- Clamps the foot of a plastic cover to a robot's aluminium arm tray, and is a visible colour accent in blue.
- Datum: elbow axis and tray rim, z 0. Tray outline: radius 62 at the elbow, 56.5 at the nose 275 mm away.
- Tray threads, M3: (−278, ±53), (−72, ±57.2), (49.1, ±31.9).
- Cover: its skirt starts 7.5 mm inside the tray's edge and leans in 2.8°. From it a lip runs outward, 5 wide and 2 thick, with a 1 mm fillet at its root and 7.6 mm notches at the threads.
- The screws must not crush or bend the lip.
- The load is only the cover's own, plus handling.
- Temperatures run from 5 to 40 °C.
- 1,500 a year.

A closed loop almost 400 mm long with a stepped underside suits injection moulding. ABS moulded in blue needs no paint.

The ring follows the tray's outline and is 4 mm high. A 2 mm step underneath takes the cover's lip, with 0.6 mm to spare at its edge. A hidden 45° relief clears the fillet at the lip's root, and the ring's inner edge stays 0.4 mm off the skirt at its foot and 0.5 mm at its top, as the skirt leans away.

At each screw a 6.6 mm boss reaches down through the lip's notch to the tray, so screw force goes into metal and not into the lip.

The end screws are 327 mm apart. ABS grows about 67 millionths per kelvin more than aluminium, or 0.44 mm over 20 K. The holes are therefore 3.6 mm wide at the underside and lengthened by 0.6 mm along the arm. The upper outer edge is rounded to 1 mm.

The model, in build123d:

```python
"""Cover foot ring. The blue ring that holds the cover's lip down on the tray."""

from math import acos, copysign, cos, degrees, radians, sin, tan
from build123d import *

OUTER_LINK = 275
CLEARANCE = {3: 3.4, 4: 4.5, 5: 5.5, 8: 9}
NOSE_X = -OUTER_LINK
TAIL_R = 62
NOSE_R = 56.5
BAND_W, BAND_H, BAND_GAP, BAND_SCREW_IN, COVER_LIP = 7.5, 4, 0.3, 3.4, (5, 2)
BAND_SLOT = 0.6
BAND_BOSS_D = 6.6
BAND_RELIEF = 0.9
LIP_GAP = 0.6
COVER_DRAFT = 2.8


def polar(r, angle, x=0):
    return (x + r * cos(radians(angle)), r * sin(radians(angle)))


def above(z):
    return Plane.XY.offset(z)


BAND_SCREWS = [(x, side * (TAIL_R - BAND_SCREW_IN + (NOSE_R - TAIL_R) * x / NOSE_X)) for x in (NOSE_X - 3, -72) for side in (-1, 1)]
BAND_SCREWS += [polar(TAIL_R - BAND_SCREW_IN, side * 33) for side in (-1, 1)]
CENTRE = [(0, 0)]


def boss(d, z0, z1, at=CENTRE, mode=Mode.ADD):
    with Locations(*[(x, y, (z0 + z1) / 2) for x, y in at]):
        Cylinder(d / 2, abs(z1 - z0), mode=mode)


def bore(d, z0, z1, at=CENTRE):
    boss(d, z0, z1, at, Mode.SUBTRACT)


def hull(r0, r1, x1, z=0):
    """Two circles, at the origin and at x1, joined by their tangents."""
    lean = degrees(acos((r0 - r1) / x1))
    with BuildSketch(above(z)) as sketch:
        with BuildLine():
            ThreePointArc(polar(r0, -lean), (-copysign(r0, x1), 0), polar(r0, lean))
            Line(polar(r0, lean), polar(r1, lean, x1))
            ThreePointArc(polar(r1, lean, x1), (x1 + copysign(r1, x1), 0), polar(r1, -lean, x1))
            Line(polar(r1, -lean, x1), polar(r0, -lean))
        make_face()
    return sketch.sketch


def tray_plan(inset, z):
    return hull(TAIL_R - inset, NOSE_R - inset, NOSE_X, z)


def band_outside():
    with BuildPart() as body:
        extrude(tray_plan(0, 0), BAND_H, taper=COVER_DRAFT)
        fillet(body.faces().sort_by(Axis.Z)[-1].edges(), 1)
        extrude(tray_plan(BAND_W - BAND_GAP, BAND_H), COVER_LIP[1] + BAND_RELIEF - BAND_H, taper=1, mode=Mode.SUBTRACT)
    return body.part


def band_room():
    with BuildPart() as room:
        extrude(tray_plan(BAND_W - COVER_LIP[0] - LIP_GAP, 0), COVER_LIP[1], taper=COVER_DRAFT)
        edge = BAND_W - BAND_GAP + (BAND_H - COVER_LIP[1] - BAND_RELIEF) * tan(radians(1))
        extrude(tray_plan(edge - BAND_RELIEF, COVER_LIP[1]), BAND_RELIEF, taper=45)  # clears the root of the cover's lip
        bore(BAND_BOSS_D, 0, COVER_LIP[1] + BAND_RELIEF, BAND_SCREWS)
        with BuildSketch():
            with Locations(*BAND_SCREWS):
                SlotCenterToCenter(BAND_SLOT, CLEARANCE[3] + 0.2)
        extrude(amount=BAND_H, taper=1)
    return room.part


with BuildPart() as band:
    add(band_outside())
    add(band_room(), mode=Mode.SUBTRACT)

result = band.part
```
